- Closes the gear room in the side of a robot's wrist and keeps its grease in.
- Datum: bend axis; the room runs from there toward −y.
- Room: two overlapping rounds, radius 81 at the datum and radius 44 at (0, −115).
- The gears' end washers stand 3 mm below the joint face.
- Housing threads M5, 12 deep: on radius 88 at −10°, 55°, 125° and 190°, and at (±53, −88).
- A hose bracket with two M5 screws stands on the outer face, at (±8, −145).
- Liquid sealant at the joint; no pressure. Hoses brush past the outside.
- The foundry pours iron and aluminium.
- 300 pieces a year.

Nothing inside reaches the joint face, so the cover can be flat underneath: no pocket, and one face to mill. The outline is a pear, two arcs of 95 and 50 mm radius with their tangents. It overlaps the room by 14 mm at the large end and 6 at the small one.

The thickness comes from the bracket. Its M5 threads are 8 mm deep, and with the drill point they need 11, so 14 mm keeps them blind and the grease inside. The same thickness lets the six cover screws sink: their counterbores are 10 deep, which leaves 4 mm under the heads and puts them 5 mm below the surface, where no hose catches.

I have it sand-cast in A356, since every gram here hangs at the end of the arm. The pattern gives the pear shape, 3° of draft and a 5 mm rounded rim without machining. After the joint face only the holes are left to cut, all from outside.

CAD program (CadQuery, mm):

```python
"""Gear cover."""

import math
import cadquery as cq

PITCH = {3: 0.5, 4: 0.7, 5: 0.8, 6: 1, 8: 1.25, 10: 1.5, 12: 1.75, 16: 2, 20: 2.5, 24: 3}  # ISO 261


def polar(radius, angle):
    return radius * math.cos(math.radians(angle)), radius * math.sin(math.radians(angle))


def grid(xs, ys):
    return [(x, y) for x in xs for y in ys]


def both(size):
    return -size, size


BRACKET_SPOTS = grid(both(8), [0])
CROSS_SHAFT = 115
GEAR_COVER_RADII, GEAR_COVER_THICK = (95, 50), 14
GEAR_COVER_SPOTS = [polar(88, a) for a in (-10, 55, 125, 190)] + grid(both(53), [-88])


def pear(large, small, apart):
    """Two circles and their tangents; the small one lies toward -y."""
    lean = math.degrees(math.asin((large - small) / apart))
    (x0, y0), (x1, y1) = polar(large, -lean), polar(small, -lean)
    return (
        cq.Workplane("XY")
        .moveTo(x0, y0)
        .threePointArc((0, large), (-x0, y0))
        .lineTo(-x1, y1 - apart)
        .threePointArc((0, -apart - small), (x1, y1 - apart))
        .close()
    )


def tapped(d, depth):
    """A tapped hole's form, drilled two pitches deeper than its thread."""
    pitch = PITCH[d]
    r = round(d - pitch, 1) / 2
    drilled = depth + 2 * pitch
    return (
        cq.Workplane("XZ")
        .polyline([
            (0, 0),
            (d / 2, 0),
            (d / 2, -depth),
            (r, -depth),
            (r, -drilled),
            (0, -drilled - r / math.tan(math.radians(59))),
        ])
        .close()
        .revolve(360, (0, 0, 0), (0, 1, 0))
    )


cover = (
    pear(*GEAR_COVER_RADII, CROSS_SHAFT)
    .extrude(GEAR_COVER_THICK, taper=3)
    .faces(">Z").edges().fillet(5)
    .faces(">Z").workplane(origin=(0, 0, 0))
    .pushPoints(GEAR_COVER_SPOTS)
    .cboreHole(5.5, 9.5, 10)
)

for x, y in BRACKET_SPOTS:
    cover = cover.cut(tapped(5, 8).translate((x, y - 145, GEAR_COVER_THICK)))

result = cover
```
